In each leg of a walking toy, a short link ties the elbow of a connecting arm to the body. Depths count outward from the body's face.

- Body end: it swings through about 65 degrees on a fixed sleeve, 6.2 across at the face, 4.5 high and narrowing by 0.6 degrees a side. A retaining head lies at 4.6.
- Elbow end, 13.8 from the first axis: it holds a peg whose shoulder stands at 3.6. The arm's eye turns on the peg from 3.8 to 8.0. The peg must not turn. Behind its shoulder it has a hexagon tip, 3 across flats and 3.2 long, with barbs 0.4 proud whose square backs lie 1.75 from the shoulder.
- Force between the two axes: up to 45 N when the motor stalls.
- Children handle it and push the peg in by hand.
- Number: 200,000 a year.

At 200,000 a year a small ABS moulding is the natural choice, since the peg's catch can be formed with the link.

The turning eye is 4.2 mm long and leaves 0.2 mm at the face and 0.2 under the head. Its 6.4 mm bore has the same taper as the sleeve, so the play stays even along it. At 45 N the eye's two side walls see about 45 / (2 x 1.05 x 4.2) = 5 MPa from the straight pull. The arm pulls at a depth of 5.9, which is 3.6 outside the eye's middle, and this adds up to 45 x 3.6 x 6 / (2 x 1.05 x 4.2²) = 26 MPa at the ends of the walls: 31 MPa in all, where ABS yields at about 40 to 45.

The bar is 5 mm wide and 3 thick, and solid from the eye to the peg's ring. A hollow from behind would keep the wall even, but leave the bar too weak: with rims of 1.1 and a depth of 1.4 its section modulus is 4.0 mm³, the arm's pull lies 3.9 mm outside the middle of the section, and at stall the rims see 45 x 3.9 / 4.0 - 45 / 11 = 40 MPa, with no reserve before ABS yields. The solid bar sees 45 x 4.2 / 7.5 + 45 / 15 = 28 MPa, and 3 mm of ABS can still be moulded, with a slight sink. Only the ring is hollowed, 1.4 deep, so that the peg's barbs can be pinched together from behind to free it. Across the peg's hole the ring sees 45 x 3.7 / 5.25 - 45 / 13.4 = 28 MPa. A low boss raises the peg's seat to the height of its shoulder. Inside, a hexagon land 1.6 mm long ends in a square ledge: the barbs spring out 0.15 past it, and the hexagon stops the peg from turning. The tip ends 0.2 inside the link's back, so it cannot scrape the body.

CAD program (CadQuery, mm):

```python
"""Lower rocker. The turning eye's axis is z; z = 0 is the link's back, 0.2 outside the body's face."""

from math import cos, hypot, radians, sqrt, tan
import cadquery as cq

DRAFT = 1.0
DEEP_DRAFT = 0.6  # on tall walls
SLIP = 0.1  # where a barb holds
PLAY = 0.2  # between pieces that turn on each other
EDGE = 0.4  # radius of edges that hands meet
LEAD_IN = 0.3
LOWER_ROCKER = 13.8
PEG_HEX = 3
PEG_SEAT = PEG_HEX + SLIP / 2
PEG_LAND = 1.6  # from the shoulder to the barbs
BARB = 0.4
EYE_L = 4.2
EYE_D = 8.6
JOURNAL_D = 6.2  # the body's sleeve, at its foot
JOURNAL_BORE = JOURNAL_D + PLAY  # sleeve and bore have the same draft
SEAT_D = 7.6  # boss that a peg's shoulder stops on
MID_SEAT = 3.6  # the peg's shoulder, from the body's face
LINK_T = 3
LINK_RIM = 1.1
LINK_RECESS = 1.4
ROCKER_W = 5
NECK_R = 1  # where the bar meets its eyes


def tapered(diameter, start, end, draft=DRAFT):
    """A round boss or cored hole from z = start to z = end, narrowing on the way."""
    way = 1 if end > start else -1
    height = abs(end - start)
    return cq.Solid.makeCone(
        diameter / 2,
        diameter / 2 - height * tan(radians(draft)),
        height,
        cq.Vector(0, 0, start),
        cq.Vector(0, 0, way),
    )


def cored(diameter, mouth, end):
    """A deep hole that narrows from z = mouth to z = end, with a lead-in at its mouth."""
    lead_in = tapered(diameter + 2 * LEAD_IN, mouth, mouth + (end - mouth) * 0.4 / abs(end - mouth), 45)
    return tapered(diameter, mouth, end, DEEP_DRAFT).fuse(lead_in)


def hexagon(flats, z):
    """A hexagon at height z, with a corner on +x."""
    return cq.Workplane("XY", origin=(0, 0, z)).polygon(6, flats / cos(radians(30)))


def peg_seat(face, back):
    """A peg's hexagon from z = face; its land ends in a square ledge for the barbs, and it runs on wider to z = back."""
    land = face - PEG_LAND
    back_flats = PEG_SEAT + 2 * BARB + SLIP + 2 * (land - back) * tan(radians(DRAFT))
    relief = hexagon(back_flats, back).extrude(land - back, taper=DRAFT)
    return hexagon(PEG_SEAT, land).extrude(PEG_LAND).union(relief)


def rocker_outline(length):
    """A bar from its turning eye at the origin to the ring round its peg seat."""
    r = EYE_D / 2
    w = ROCKER_W / 2
    # centre of a neck's fillet, and the point where it touches the eye
    neck_y = w + NECK_R
    neck_x = sqrt((r + NECK_R) ** 2 - neck_y**2)
    x = neck_x * r / hypot(neck_x, neck_y)
    y = neck_y * r / hypot(neck_x, neck_y)
    return (
        cq.Workplane("XY")
        .moveTo(neck_x, -w)
        .lineTo(length - neck_x, -w)
        .tangentArcPoint((length - x, -y), relative=False)
        .threePointArc((length + r, 0), (length - x, y))
        .tangentArcPoint((length - neck_x, w), relative=False)
        .lineTo(neck_x, w)
        .tangentArcPoint((x, y), relative=False)
        .threePointArc((-r, 0), (x, -y))
        .tangentArcPoint((neck_x, -w), relative=False)
        .close()
    )


length = LOWER_ROCKER
seat = MID_SEAT - PLAY
mouth = 0.0
peg = cq.Vector(length, 0, 0)

link = rocker_outline(length).extrude(LINK_T, taper=DRAFT).faces(">Z").edges().fillet(EDGE)
# hollow round the peg's barbs; the bar stays solid, for the arm's pull bends it
link = link.cut(tapered(EYE_D - 2 * LINK_RIM, 0, LINK_RECESS).translate(peg))
link = link.union(tapered(EYE_D - 0.1, LINK_RECESS, EYE_L))
link = link.cut(cored(JOURNAL_BORE, mouth, EYE_L))
link = link.union(tapered(SEAT_D, LINK_T, seat).translate(peg))
link = link.cut(peg_seat(seat, 0).translate(peg))

result = link
```
